Two of these carry a sealed electrical box on a moving carriage. Take the middle height of the box as datum. The box's flat back is fixed at 170 mm above and 170 mm below it, from inside the box, with no access from behind. A 50 mm square steel tube crosses from 300 to 350 mm above, its rear face 6 mm in front of the box's back. Each piece carries 170 N, acting 70 mm behind it. When the carriage runs into its end buffers, another 115 N pushes horizontally at the datum. The surroundings are wet. Yearly need: 400.

A flat strip fills the 6 mm between tube and box, so I cut it by laser from S235 plate, 40 mm wide and 530 mm long. It overlaps the tube by 35 mm and is welded there, then galvanised with the frame.

The worst bending is at the tube's lower edge, 300 mm above the datum: 115 N × 0.3 m + 170 N × 0.07 m = 46 N m. On 40 × 6 mm that gives 193 MPa, under the 235 MPa yield. In 5 mm plate it would be 278 MPa, and the strip would stay bent after a hard stop.

Nobody can hold a nut behind the box, so the two holes are tapped M6, with one diameter of thread in the plate. The strip ends 25 mm below the lower hole.

The part in build123d (millimetres):

```python
"""Hanger. Hangs the electrical box from the square tube; drawn lying flat on its own centre line, with y up from the box's middle height and z towards the box."""

from build123d import *

HIGH = (Align.CENTER, Align.CENTER, Align.MAX)
SIDES = (-1, 1)


def grid(dx, dy, x=0, y=0):
    """The four corners of a hole pattern."""
    return [(x + i * dx / 2, y + j * dy / 2) for i in SIDES for j in SIDES]


def holes(face, points, d, depth):
    """Cuts holes into a face of the piece that is being built."""
    with Locations(face), Locations(*points):
        Cylinder(d / 2, depth, align=HIGH, mode=Mode.SUBTRACT)


BODY_Z = 2650
BODY_H = 620
STRUT_TOP = BODY_Z + BODY_H / 2
HANGER_X, HANGER_W, HANGER_T, HANGER_L = 270, 40, 6, 530
CASE_Z = 2610
CASE_SCREWS = grid(2 * HANGER_X, 340)

top = STRUT_TOP - 15 - CASE_Z
with BuildPart() as hanger:
    with BuildSketch():
        with Locations((0, top - HANGER_L / 2)):
            RectangleRounded(HANGER_W, HANGER_L, 5)
    extrude(amount=HANGER_T)
    holes(Plane.XY.offset(HANGER_T), [(0, z) for x, z in CASE_SCREWS if x > 0], 6, HANGER_T)

result = hanger.part
```
